This plate carries one end of a cable reel's axle on the reel's tubular frame. Take the axle's centre as the datum, x and y in the plate's plane.

- Frame: a 19 mm tube runs along y at x = −45, with M6 bolts at y = ±28.
- Bearing housing: a 60 mm square block on the outer face, centred on the axle, fixed from the inner side by four M4 screws at (±24, ±13). Its 42 mm bearing (inner ring 27 mm outside) lies open toward the plate, which must keep the outer ring in. The 25 mm axle passes through.
- Brace: a flat bar 22 mm wide on the outer face, with M6 bolts at (43, 30) and (52.1, −29.3).

Worst load: 200 N at the axle in the plate's plane, plus 7 N m of brake torque. It is hosed down after sewage work. We need 600 a year.

The plate is flat and has only through holes, so I laser-cut it from 3 mm 304, which stands sewage without a coating.

With the brace slack and the load along the tube, the two frame bolts take everything: (200 × 45 + 7,000) / 56 = 286 N each from the moment, and 100 N direct. Together that is about 300 N on 6 × 3 mm of hole edge, or 17 MPa. Thickness is no problem.

The centre hole is 38 mm. It leaves a 2 mm lip behind the 42 mm outer ring and stays well clear of the 27 mm inner ring and the turning axle.

The outline is a 121 × 88 mm rectangle with 5 mm corners. It leaves at least 8.6 mm of metal outside every M6 hole. Those holes are 6.6 mm and the M4 ones 4.5, which lets frame and brace find their places before the bolts are tightened.

The model, in OpenSCAD:

```openscad
// Far plate.

$fn = 96;

// clearance holes for M4 and M6
CLEAR_4 = 4.5;
CLEAR_6 = 6.6;
HUB_Z = 395;  // the axle's height above the floor
TUBE_D = 19;
CORNER_R = 38;
RUNNER_HEEL = 255;
HEEL_ANGLE = 70;
STRUT_UP = 84;
RUNNER_SLOPE = 0.53;  // degrees, of the frame's floor tube, whose raised end holds the brace's foot
HEEL_CONTACT_X = RUNNER_HEEL - CORNER_R * tan(HEEL_ANGLE / 2);
TUBE_OFF = 45;  // from the axle's centre to the middle of the frame tube

function on_runner(x) = [x, TUBE_D / 2 + (HEEL_CONTACT_X - x) * tan(RUNNER_SLOPE)];

function on_heel(up) = on_runner(RUNNER_HEEL) + up * [cos(HEEL_ANGLE), sin(HEEL_ANGLE)];

PLATE_T = 3;
PLATE_HOLE = 38;
PLATE_OUTLINE = [[-57, -44], [64, -44], [64, 44], [-57, 44]];
PLATE_FILLET = 5;
PLATE_BOLTS = [[-TUBE_OFF, -28], [-TUBE_OFF, 28]];
STRUT_PITCH = 60;
STRUT_TOP = [43, -30];
STRUT_HEEL = on_heel(STRUT_UP);
STRUT_FOOT = [
    (STRUT_HEEL.y - HUB_Z + STRUT_HEEL.x) * cos(45),
    (STRUT_HEEL.y - HUB_Z - STRUT_HEEL.x) * cos(45)
];
STRUT_ANGLE = atan2(STRUT_TOP.y - STRUT_FOOT.y, STRUT_TOP.x - STRUT_FOOT.x);
STRUT_BOLTS = [STRUT_TOP, STRUT_TOP + STRUT_PITCH * [cos(STRUT_ANGLE), sin(STRUT_ANGLE)]];
BLOCK_SCREWS = [for (x = [-24, 24], y = [-13, 13]) [x, y]];

module holes(points, d) {
    for (p = points)
        translate(p)
            circle(d = d);
}

module hub_plate_flat() {
    difference() {
        offset(r = PLATE_FILLET)
            offset(delta = -PLATE_FILLET)
                polygon(PLATE_OUTLINE);
        circle(d = PLATE_HOLE);
        holes(PLATE_BOLTS, CLEAR_6);
        mirror([0, 1])
            holes(STRUT_BOLTS, CLEAR_6);
        holes(BLOCK_SCREWS, CLEAR_4);
    }
}

linear_extrude(height = PLATE_T)
    hub_plate_flat();
```
